- The fixed body of an optical encoder that rides on a motor shaft's tail at up to 5,000 rpm and about 100 °C.
- Datum: front face and axis, positive rearward.
- Two bearings, 15 x 24 x 5, with outer faces at 0 and 12. They are bonded under 25 N of preload, and runout adds up to 95 N across the axis.
- A flexure on the front face stops rotation: two M2.5 screws, 21 either side of the axis.
- A dust ring sits at 8: 54 outside, with a skirt of 51.8 bore reaching 1.5 forward. Four M2.5 screws on a 23 radius at 45 degrees hold it and the board.
- The code disc starts at 15.3; its tracks are at radius 17.5. An LED (body 4.9, rim 5.4 x 0.4) must shine through them from the front, and its two 0.6 wires pass to the rear at radius 23. Both lie on one side, a quarter turn from the flexure's screws, where the LED faces the sensor on the board.
- 6,000 pieces yearly.

The disc reads true only if both bearings share one axis, so the two seats are turned in a single chucking from a 6061 slug. Each seat is 24.02 mm and 5 deep, with room for adhesive. A 22 mm land between them keeps the outer rings 2 mm apart and takes the preload.

The plate is 54 across and 8 thick. Only a 29 mm boss goes on to 12, leaving 2.5 mm of wall round the rear bearing and free space under the disc. A 51.6 mm step centres the dust ring's skirt.

The LED drops into a 5 mm hole from the front, and its rim seats in a counterbore 3.5 deep. That sets its height and puts its lens at radius 17.5. A 2.05 mm hole at radius 23 takes the wires in a sleeve. All six M2.5 threads go straight through.

The model, in CadQuery:

```python
"""Encoder base."""

import math
import cadquery as cq

BREAK = 0.3  # broken edges
BONDED_SEAT = 0.02
ENCODER_BEARING = (15, 24, 5)  # 6802
FLEXURE_TAB_R = 21
ENCODER_D, BASE_T, BASE_L, BASE_BOSS_D, BASE_SHOULDER_D = 54, 8, 12, 29, 22
BASE_STEP_D, BASE_STEP_H = 51.6, 1.5
ENCODER_SCREW_R, ENCODER_SCREW_ANGLES = 23, (45, 135, 225, 315)
TRACK_R = 17.5
LED_SEAT_D, LED_CBORE_D, LED_SUNK = 5, 5.6, 3.5
LED_WIRE_R = 23
LED_WIRE_HOLE = 2.05


def polar(r, degrees):
    return r * math.cos(math.radians(degrees)), r * math.sin(math.radians(degrees))


TAB_HOLES = [(FLEXURE_TAB_R, 0), (-FLEXURE_TAB_R, 0)]
ENCODER_HOLES = [polar(ENCODER_SCREW_R, a) for a in ENCODER_SCREW_ANGLES]

BEARING_R, BEARING_W = (ENCODER_BEARING[1] + BONDED_SEAT) / 2, ENCODER_BEARING[2]
BASE_LINE = [
    (BASE_BOSS_D / 2 - BREAK, BASE_L), (BASE_BOSS_D / 2, BASE_L - BREAK), (BASE_BOSS_D / 2, BASE_T), (BASE_STEP_D / 2 - BREAK, BASE_T), (BASE_STEP_D / 2, BASE_T - BREAK),
    (BASE_STEP_D / 2, BASE_T - BASE_STEP_H - 0.5), (ENCODER_D / 2, BASE_T - BASE_STEP_H - 0.5), (ENCODER_D / 2, 0)]
BASE_BORE_LINE = [
    (BEARING_R + BREAK, BASE_L), (BEARING_R, BASE_L - BREAK), (BEARING_R, BASE_L - BEARING_W), (BASE_SHOULDER_D / 2, BASE_L - BEARING_W),
    (BASE_SHOULDER_D / 2, BEARING_W), (BEARING_R, BEARING_W), (BEARING_R, BREAK), (BEARING_R + BREAK, 0)]

base = (
    cq.Workplane("XZ")
    .polyline([*BASE_LINE, *reversed(BASE_BORE_LINE)])
    .close()
    .revolve(360, (0, 0, 0), (0, 1, 0))
)

# the front face looks along -Z, so its local y runs along -Y
result = (
    base.faces("<Z")
    .workplane(origin=(0, 0, 0))
    .pushPoints(ENCODER_HOLES + TAB_HOLES)
    .hole(2.5)
    .pushPoints([(0, TRACK_R)])
    .cboreHole(LED_SEAT_D, LED_CBORE_D, LED_SUNK)
    .pushPoints([(0, LED_WIRE_R)])
    .hole(LED_WIRE_HOLE)
)
```
